This piece closes the teardrop opening on top of a towed sonar fish's flooded hull (203 mm outside, 186.5 bore) flush, and takes a positioning responder of 35 mm or its 64 mm blanking cover, which seats 92 mm above the hull's axis on three M4 screws on a 52 mm circle, one foremost. Aft from the opening's front edge, its corners lie 76 mm apart at 0, 152 at 118 and 120 at 154 (radii 16, 24, 24); M5 screws pass the hull on the crown at -31 and -15, and 44 degrees to each side at 164 and 192; the responder stands at 56, and a 6 mm lead with a 22 mm plug rises at 138 and must stay behind when the piece is removed. It goes in from inside, keeps 75 mm from the axis, and meets 20 kPa of salt water; 12 are needed a year.

The piece must fill a curved opening and hold itself from inside. Twelve a year do not pay for a mould, so it is printed in PA12, which suits salt water.

- **Plug and flange:** the plug follows the hull's outside and is 0.4 mm smaller than the opening all round. A flange 11.9 mm thick runs under the wall, 39 mm ahead of the opening and 52 behind it. Outward pressure, 20 kPa on 0.018 m² or 0.37 kN, presses these ends against the hull.
- **Fastening:** six holes of 6 mm in the flange take M5 inserts.
- **Responder:** a 36 mm hole passes the body, and a 65.2 mm recess takes the cover. A pad underneath leaves 13 mm of depth, enough for 8 mm long M4 inserts.
- **Lead:** the plug passes a 24 mm hole. From there a 10 mm slot runs out of the rear edge, so that the seat slides off the lead.

The model, in build123d:

```python
"""Responder seat. A flush plug in the hull's teardrop opening, with a flange under the wall.

x runs aft from the flange's front end, 39 mm ahead of the opening's front edge, and z up from the hull's axis.
Stations count from the fish's nose tip; the opening's front edge is at 384.
"""

from math import cos, hypot, radians, sin
from build123d import *

HULL_R, HULL_STOCK, HONED = 101.5, 8.5, 0.25  # the wall as drawn cold, and what is honed off it
HULL_WALL = HULL_STOCK - HONED
BORE_R = HULL_R - HULL_WALL
PLUG_R = BORE_R - 0.4  # outside of the flange, which slides in the honed bore


def both(stations, *angles):
    """(station, angle) on each side of the hull."""
    return [(x, side * a) for x in stations for a in angles for side in (-1, 1)]


HANDLE_ANGLE = 44
SEAT_SCREWS = [(353, 0), (369, 0)] + both([548, 576], HANDLE_ANGLE)
LEAD_HOLE_D = 24  # wherever a lead is threaded through, its plug of 22 passes
SPIGOT_R = 81  # inside of the flange
TEARDROP = [(384, 38, 16), (502, 76, 24), (538, 60, 24)]  # station, half width, corner radius
SEAT_X, SEAT_L, SEAT_ANGLE, SEAT_PLAY = 345, 245, 54, 0.4  # flange under the hull's wall
COVER_X = 440
COVER_D = 64
COVER_Z = 92
COVER_SCREWS = [(26 * cos(radians(a)), 26 * sin(radians(a))) for a in (60, 180, 300)]
WELL_D, WELL_Z = 36, 79  # the responder's hole, and the height of the pad's underside
RISER_X, RISER_SLOT_W = 522, 10  # the altimeter's lead comes up here, and a slot to the rear lets the seat slide off it


def radial(x, angle, r=HULL_R):
    """On a circle about the x axis, with z pointing outward."""
    return Pos(x, 0, 0) * Rot(-angle, 0, 0) * Pos(0, 0, r)


def around(pattern, start=0, r=HULL_R):
    """The places of a pattern of (station, angle) on a piece that begins at the station `start`."""
    return [radial(x - start, angle, r) for x, angle in pattern]


def half_section(outside, bore=None, axis="z"):
    bore = bore or [(outside[0][0], 0), (outside[-1][0], 0)]
    with BuildSketch(Plane.XY if axis == "x" else Plane.XZ) as section:
        Polygon(*[(s, r) if axis == "x" else (r, s) for s, r in outside + bore[::-1]], align=None)
    return section.sketch


def plan(x, length, width, corner, z, y=0):
    with BuildSketch(Plane.XY.offset(z)) as sketch:
        with Locations((x, y)):
            RectangleRounded(length, width, corner)
    return sketch.sketch


def teardrop(start, play=0):
    with BuildSketch() as sketch:
        Polygon(*[(x - start, -y) for x, y, _ in TEARDROP], *[(x - start, y) for x, y, _ in TEARDROP[::-1]], align=None)
        for x, y, corner in TEARDROP:
            fillet([v for v in sketch.vertices() if hypot(v.X - x + start, abs(v.Y) - y) < 0.01], corner)
        if play:
            offset(amount=-play)
    return sketch.sketch


x = COVER_X - SEAT_X
with BuildPart() as seat:
    revolve(half_section([(-1, HULL_R), (SEAT_L, HULL_R)], [(-1, SPIGOT_R + 2), (SEAT_L, SPIGOT_R + 2)], "x"), Axis.X)
    extrude(teardrop(SEAT_X, SEAT_PLAY), HULL_R + 1, dir=(0, 0, 1), mode=Mode.INTERSECT)
    flange = half_section([(0, PLUG_R), (SEAT_L, PLUG_R)], [(0, SPIGOT_R), (SEAT_L, SPIGOT_R)], "x")
    revolve(flange.rotate(Axis.X, 90 - SEAT_ANGLE), Axis.X, 2 * SEAT_ANGLE)
    with Locations((x, 0, WELL_Z)):
        Cylinder(COVER_D / 2, 8, align=(Align.CENTER, Align.CENTER, Align.MIN))
    with Locations((x, 0, HULL_R)):
        CounterBoreHole(WELL_D / 2, COVER_D / 2 + 0.6, HULL_R - COVER_Z, 40)
        with Locations(*COVER_SCREWS):
            Hole(2.5, 40)  # for M4 inserts
    with Locations(radial(RISER_X - SEAT_X, 0)):
        Hole(LEAD_HOLE_D / 2, 30)
    extrude(plan(RISER_X - SEAT_X + SEAT_L / 2, SEAT_L, RISER_SLOT_W, 1, 0), HULL_R + 1, mode=Mode.SUBTRACT)
    with Locations(*around(SEAT_SCREWS, SEAT_X, PLUG_R)):
        Hole(3, PLUG_R - SPIGOT_R + 1)  # for M5 inserts

result = seat.part
```
